The blade motor of a robotic mower (58 mm across, 62 long, 22 pilot, six M4 threads on a 44 circle, 0.5 Nm peak) hangs in this part, which slides 30 mm for the cutting height and 10 mm more over stones. With the spindle and the motor's lower face as datum, two fixed 8 mm rods stand at ±77 across and 24 behind; a cam ring of 29 radius, turning about an axis 72 behind, lifts the part at 69 above the face when set highest. Up to 27 above the face a bellows leaves a bore of 76, and a bridge lies 98 above it, with a hood of 20 bore and 137 high over the left rod. Below, three of the M4 threads also hold a guard of 117 radius, and a push up anywhere under its edge must lift the unit without jamming; wet grass below, dry room above, 30,000 a year.

The push at the guard's edge decides the guide. Two sleeves on two rods would bind if the rods' spacing strayed, so only the left rod guides. Its sleeve holds two bushes, 80 mm long over their flanges. The worst push acts 198 mm away, so the guide jams only from a friction of 80 / (2 × 198) = 0.20. The right rod runs in a slot 1.4 mm longer than wide, which stops rotation and lets the spacing stray by 0.7 mm.

PA6-GF30 is strong enough for the sleeve's arm, which two splayed ribs stiffen against twist. Injection moulding forms cup, sleeve and ear in one piece.

The wall is 3 mm. A bore of 22.1 mm in the floor centres the motor by its pilot, with 0.1 mm of play; six ribs inside stand 0.3 mm clear of its case and guide it in. A groove 1.15 deep in the floor takes a 1.5 mm O-ring under the motor's face. A rounded nose, 4 mm wide, rides on the cam.

The part in CadQuery (millimetres):

```python
"""Motor cup. The spindle is at x = y = 0, with +x to the mower's left and +y behind. z counts from the ground: set highest, the motor's lower face is at z = 89. DISC_Y, GUIDE_Y and CAM_Y count from the rear axle."""

import math
import cadquery as cq

WALL = 3
SIDES = (1, -1)
BIG_CLEAR = 4.4
ROOT = 1.5  # radius of the inside corners between walls
BUSH_D = 12
DISC_Y = -160
CUP_Z, CUP_TOP, CUP_R, CUP_EAR, MOTOR_D, MOTOR_L, MOTOR_PCD = 86, 172, 37, 26, 58, 62, 44
MOTOR_Z = CUP_Z + WALL
GUIDE_X = 77
GUIDE_Y = -136
SLEEVE_Z = (138, 214)  # the cup's sleeve, with a bush at each end; it is long, so that a push under the shield's edge lifts the unit
SLEEVE_RIBS, SLEEVE_RIB_H = [((10, 31.5), (0, 6.5)), ((27, -18.5), (3.5, -5.5))], 15  # the ends of each rib that carries it: from the spindle, and from the rod
CAM_Y = -88
CAM_R = 29
NOSE_Z = 158


def tan(degrees):
    return math.tan(math.radians(degrees))


def polar(r, degrees):
    return r * math.cos(math.radians(degrees)), r * math.sin(math.radians(degrees))


def turned(profile):
    """A profile (r, z), revolved about z."""
    return cq.Workplane("XZ").polyline(profile).close().revolve(360, (0, 0, 0), (0, 1, 0))


def cone(d, z0, z1, draft=0.6):
    return turned([(0, z0), (d / 2, z0), (d / 2 - abs(z1 - z0) * tan(draft), z1), (0, z1)])


def rib(a, b, z0, z1, t=2.2):
    """A rib from a to b in plan."""
    middle = ((a[0] + b[0]) / 2, (a[1] + b[1]) / 2, z0)
    plane = cq.Plane(middle, (b[0] - a[0], b[1] - a[1], 0), (0, 0, z1 - z0))
    return cq.Workplane(plane).rect(math.dist(a, b), t).extrude(abs(z1 - z0), taper=0.6)


def face_at(body, point):
    """The face of a body on which a point lies."""
    vertex = cq.Vertex.makeVertex(*point)
    return min(body.faces().vals(), key=lambda face: face.distance(vertex))


def whole(half):
    return [*half, *((-x, y) for x, y in half[::-1])]


GUIDES = [(s * GUIDE_X, GUIDE_Y - DISC_Y) for s in SIDES]
FOLLOWER_Y = CAM_Y - CAM_R - DISC_Y

x, y = GUIDES[0]
sleeve_at, ear_at = (x, y, 0), (-x, y, 0)
under = CUP_TOP - WALL
low, high = SLEEVE_Z

cup = (
    cq.Workplane("XY", origin=(0, 0, under))
    .circle(CUP_R + ROOT + 0.3)
    .extrude(WALL)
    .polyline(whole([(30, -23), (GUIDE_X + 4, y - 9), (GUIDE_X, y + 10), (4, CUP_R + 1)]))
    .close()
    .extrude(WALL)
    .pushPoints(GUIDES)
    .circle(10.5)
    .extrude(WALL)
)
cup = cup.union(cone(2 * CUP_R, under + 1, CUP_Z))
sleeve = turned([(0, low), (8.6, low), (9, under + WALL / 2), (8.55, high), (0, high)])
cup = cup.union(sleeve.translate(sleeve_at))
cup = cup.union(cone(15, under + 1, CUP_TOP - CUP_EAR).translate(ear_at))
cup = cup.newObject(face_at(cup, (0, 0, CUP_TOP)).innerWires()[0].Edges()).fillet(ROOT - 0.1)

# Two splayed ribs keep the sleeve's arm from twisting; a single one carries the ear
for root, (u, v) in SLEEVE_RIBS:
    cup = cup.union(rib(root, (x + u, y + v), under + 1, under - SLEEVE_RIB_H, 2.8))
cup = cup.union(rib((-x * 0.4, y * 0.4), (-x, y), under + 1, under - 13, 2.8))
rib_ends = cup.edges().filter(
    lambda e: under - SLEEVE_RIB_H - 1 < e.Center().z < under - 1 and e.Length() < 20
).vals()
between, around = (face_at(cup, (s * (x - 20), y, under)) for s in SIDES)
cup = cup.newObject([*rib_ends, *between.Edges(), *around.innerWires()[0].Edges()]).fillet(WALL / 3)

# the nose that rides on the cam
nose = (
    cq.Workplane("XZ", origin=(0, CUP_R - 3, 0))
    .moveTo(-2, NOSE_Z + 2)
    .threePointArc((0, NOSE_Z), (2, NOSE_Z + 2))
    .lineTo(2.2, CUP_TOP)
    .lineTo(-2.2, CUP_TOP)
    .close()
    .extrude(CUP_R - 3 - FOLLOWER_Y - 4)
)
cup = cup.union(nose)

cavity = cone(2 * CUP_R - 6, CUP_TOP + 1, CUP_Z + WALL).faces("<Z").edges().fillet(ROOT)
cup = cup.cut(cavity)
for a in range(0, 360, 60):
    cup = cup.union(rib(polar(MOTOR_D / 2 + 0.3, a), polar(CUP_R - 2, a), CUP_Z + 2, CUP_Z + 22))

# Two bushes guide it on the left rod. A slot on the right one keeps it from turning, so that the rods' pitch may stray by 0.7
middle = (low + high) / 2
for mouth, way in ((low, 1), (high, -1)):
    crush_ribs = (
        cq.Workplane("XY", origin=(0, 0, mouth + way))
        .polarArray(BUSH_D / 2 + 0.5, 30, 360, 6)
        .circle(0.6)
        .extrude(middle - mouth - way)
    )
    cup = cup.cut(cone(BUSH_D + 0.6, mouth, middle, 0.5).cut(crush_ribs).translate(sleeve_at))
for mouth in (CUP_TOP, CUP_TOP - CUP_EAR):
    slots = [
        cq.Sketch().rect(width + 1.4, width).vertices().fillet(width / 2 - 0.3).moved(cq.Location((0, 0, z)))
        for z, width in ((mouth, 8.7), (CUP_TOP - CUP_EAR / 2, 8.2))
    ]
    cup = cup.cut(cq.Workplane("XY").placeSketch(*slots).loft(ruled=True).translate(ear_at))

floor = cq.Workplane("XY", origin=(0, 0, CUP_Z - 1))
cup = cup.cut(floor.circle(22.1 / 2).extrude(5))
cup = cup.cut(
    turned([(25.8, MOTOR_Z + 0.5), (25.85, MOTOR_Z - 1.15), (27.85, MOTOR_Z - 1.15), (27.9, MOTOR_Z + 0.5)])
)  # groove of an O-ring 52 x 1.5
cable_notch = (
    cq.Workplane(cq.Plane((0, -CUP_R, CUP_TOP + 1), (1, 0, 0), (0, 0, -1)))
    .rect(11, 16)
    .extrude(CUP_TOP + 1 - (CUP_Z + MOTOR_L + 6), taper=3)
)
cup = cup.cut(cable_notch)
motor_holes = (
    cq.Workplane("XY", origin=(0, 0, CUP_Z - 1))
    .polarArray(MOTOR_PCD / 2, 30, 360, 6)
    .circle(BIG_CLEAR / 2)
    .extrude(5)
)
cup = cup.cut(motor_holes)

result = cup
```
